- Front end of a planetary gearbox; it holds the output bearing and joins the gearbox to a mounting plate.
- Zero is the joint with the ring gear, plus toward the plate, whose face lies at 19.
- Ring gear: 80 mm outside, recess 62 H7 x 4, four M4 threads 12.5 deep on a 72 mm circle at 0 degrees and each quarter turn. The joint must hold grease.
- Planet cage: 54 mm across, turns up to -0.3.
- Bearing 52 x 15, from 0.5 to 15.5, tight; 3.7 kN radial and 568 N axial toward the plate at peak.
- Lip seal 37 x 5, from 17 to 22.
- Plate: recess 60 H7 x 3.5, four M6 screws on a 70 mm circle at 45 degrees, reaching 10 in. It lies flat on the face.
- The drive has a mass limit. 3,000 a year.

Nearly every surface is a seat round one axis, so the housing is turned from bar. Aluminium 6061 keeps it near 0.17 kg; steel would be almost three times that.

The rear pilot and the front spigot are held to h7, because they centre the gears and the whole gearbox. The pilot has a groove for a 1 mm O-ring. The bearing's bore is 0.01 mm under size for a tight ring, and a shoulder from 45 to 52 mm takes its axial load.

The M4 screws enter from the plate's side, and the plate must lie flat over them. Their heads therefore sit in notches 4.2 mm deep that open to the rim. M4 and M6 holes alternate every 45 degrees, since their circles are only 2 mm apart in diameter. The M6 threads are 12 mm deep for 10 mm of screw and leave 2 mm of wall to the outside.

CAD program (build123d, mm):

```python
"""Output housing.

OUTPUT_AT, PLATE_AT and OUTPUT_BEARING_AT are stations, counted along the shaft line from the motor's mounting face.
The solid itself has z = 0 at the joint with the ring gear, and plus toward the plate.
"""

from math import cos, radians, sin, tan
from build123d import *

LEAD = 0.5  # lead-in of seats and spigots
EDGE = 0.3  # broken edge
REGISTER = 0.015  # the middle of h7, taken off a spigot that centres a bearing, a gear or a standard flange
SEAT_FIT = 0.01  # interference of an outer ring; a bearing that is tight on both rings has C3 clearance
CLEAR = {2: 2.4, 3: 3.4, 4: 4.5, 5: 5.5, 6: 6.6}  # clearance holes
PITCH = {2: 0.4, 3: 0.5, 4: 0.7, 5: 0.8, 6: 1, 8: 1.25}
OUTPUT_BEARING = (25, 52, 15)
OUTPUT_SEAL = (25, 37, 5)
CORD_GROOVE = (1.5, 0.78)
CORD_LAND = 0.8
SPIGOT_HEIGHT = 3
BODY_D = 80
OUTPUT_AT = 77
PLATE_AT = 96
OUTPUT_LENGTH = PLATE_AT - OUTPUT_AT
PILOT_D = 62
PILOT = 3.5
CAGE_ROOM = 56
TIE_CIRCLE = 72
NOTCH_WIDTH = 9
NOTCH_DEPTH = 4.2
OUTPUT_BEARING_AT = 77.5
OUTPUT_SPIGOT, OUTPUT_BOLT_CIRCLE, OUTPUT_THREAD, OUTPUT_DRILL = 60, 70, 12, 15


def polar(radius, angle):
    return radius * cos(radians(angle)), radius * sin(radians(angle))


def circle_of(diameter, count, start=0):
    return [polar(diameter / 2, start + k * 360 / count) for k in range(count)]


def datum(station, outline):
    """An outline given in stations, measured from a piece's own face."""
    return [(d, z - station, *corner) for d, z, *corner in outline]


def cord_groove(spigot, shoulder, way):
    """The groove for an O-ring on a spigot that points that way from its shoulder."""
    return spigot - 2 * CORD_GROOVE[1], spigot, *sorted(shoulder + way * z for z in (CORD_LAND, CORD_LAND + CORD_GROOVE[0]))


OUTPUT_BOLTS = circle_of(OUTPUT_BOLT_CIRCLE, 4, 45)
TIE_BOLTS = circle_of(TIE_CIRCLE, 4)
OUTPUT_CORD = cord_groove(PILOT_D, 0, -1)
OUTPUT_SHOULDER, OUTPUT_NOSE = OUTPUT_BEARING_AT + OUTPUT_BEARING[2], PLATE_AT + SPIGOT_HEIGHT
OUTPUT_REAR = datum(OUTPUT_AT, [(PILOT_D - REGISTER, OUTPUT_AT - PILOT, LEAD), (PILOT_D - REGISTER, OUTPUT_AT), (BODY_D, OUTPUT_AT, EDGE)])
OUTPUT_FRONT = datum(OUTPUT_AT, [(OUTPUT_SPIGOT - REGISTER, OUTPUT_NOSE, LEAD), (OUTPUT_SPIGOT - REGISTER, PLATE_AT), (BODY_D, PLATE_AT, EDGE)])
OUTPUT_SEAT = datum(OUTPUT_AT, [(CAGE_ROOM, OUTPUT_AT - PILOT, EDGE), (CAGE_ROOM, OUTPUT_BEARING_AT), (OUTPUT_BEARING[1] - SEAT_FIT, OUTPUT_BEARING_AT, LEAD), (OUTPUT_BEARING[1] - SEAT_FIT, OUTPUT_SHOULDER),
                                (45, OUTPUT_SHOULDER), (45, OUTPUT_SHOULDER + 0.5), (32, OUTPUT_SHOULDER + 0.5)])
OUTPUT_SEAL_SEAT = datum(OUTPUT_AT, [(OUTPUT_SEAL[1], OUTPUT_NOSE, LEAD), (OUTPUT_SEAL[1], OUTPUT_NOSE - OUTPUT_SEAL[2]), (32, OUTPUT_NOSE - OUTPUT_SEAL[2])])


def half_section(outline):
    """The face in XZ that a turned outline encloses."""
    with BuildSketch(Plane.XZ) as section:
        Polygon(*[(d / 2, z) for d, z, *_ in outline], align=None)
        for d, z, corner in (p for p in outline if len(p) == 3 and p[2]):
            vertex = section.vertices().sort_by_distance((d / 2, z, 0))[0]
            chamfer(vertex, corner) if corner > 0 else fillet(vertex, -corner)
    return section.sketch


def bore_section(outline):
    """What a bore takes away, from its mouth, the first point, inward."""
    (d, z, *corner), last = outline[0], outline[-1]
    way = 1 if last[1] > z else -1
    mouth = [(d + 2 * corner[0], z), (d, z + way * corner[0])] if corner else [(d, z)]
    return half_section([(0, z), *mouth, *outline[1:], (0, last[1])])


def ring_section(inside, outside, z0, z1, corner=0):
    return half_section([(inside, z0, corner), (outside, z0, corner), (outside, z1, corner), (inside, z1, corner)])


def hole_section(d, depth, thread=0, length=0, z=0, way=-1):
    """A drilled hole with its 140 degree point; a thread is drawn at its major diameter."""
    mouth = [(thread, 0), (thread, length), (d, length)] if thread else [(d, 0)]
    return half_section([(p, z + way * q) for p, q in [(0, 0), *mouth, (d, depth), (0, depth + d / 2 * tan(radians(20)))]])


def tapped(thread, length, depth, z=0, way=-1):
    """A blind tapped hole, as a tool to place."""
    with BuildPart() as hole:
        revolve(hole_section(thread - PITCH[thread], depth, thread, length, z, way), Axis.Z)
    return hole.part


bolt_hole = tapped(6, OUTPUT_THREAD, OUTPUT_DRILL, OUTPUT_LENGTH)
with BuildPart() as housing:
    revolve(half_section([(0, -PILOT), *OUTPUT_REAR, *OUTPUT_FRONT[::-1], (0, OUTPUT_NOSE - OUTPUT_AT)]), Axis.Z)
    revolve(bore_section([*OUTPUT_SEAT, (OUTPUT_SEAT[-1][0], OUTPUT_LENGTH)]), Axis.Z, mode=Mode.SUBTRACT)
    revolve(bore_section(OUTPUT_SEAL_SEAT), Axis.Z, mode=Mode.SUBTRACT)
    revolve(ring_section(*OUTPUT_CORD), Axis.Z, mode=Mode.SUBTRACT)
    with BuildSketch(Plane.XY.offset(OUTPUT_LENGTH)):  # the screw heads lie in notches that open to the rim
        with PolarLocations(TIE_CIRCLE / 2 + 5, 4):
            SlotCenterToCenter(10, NOTCH_WIDTH)
    extrude(amount=-NOTCH_DEPTH, mode=Mode.SUBTRACT)
    with Locations(*TIE_BOLTS):
        Hole(CLEAR[4] / 2)
    with Locations(*OUTPUT_BOLTS):
        add(bolt_hole, mode=Mode.SUBTRACT)

result = housing.part
```
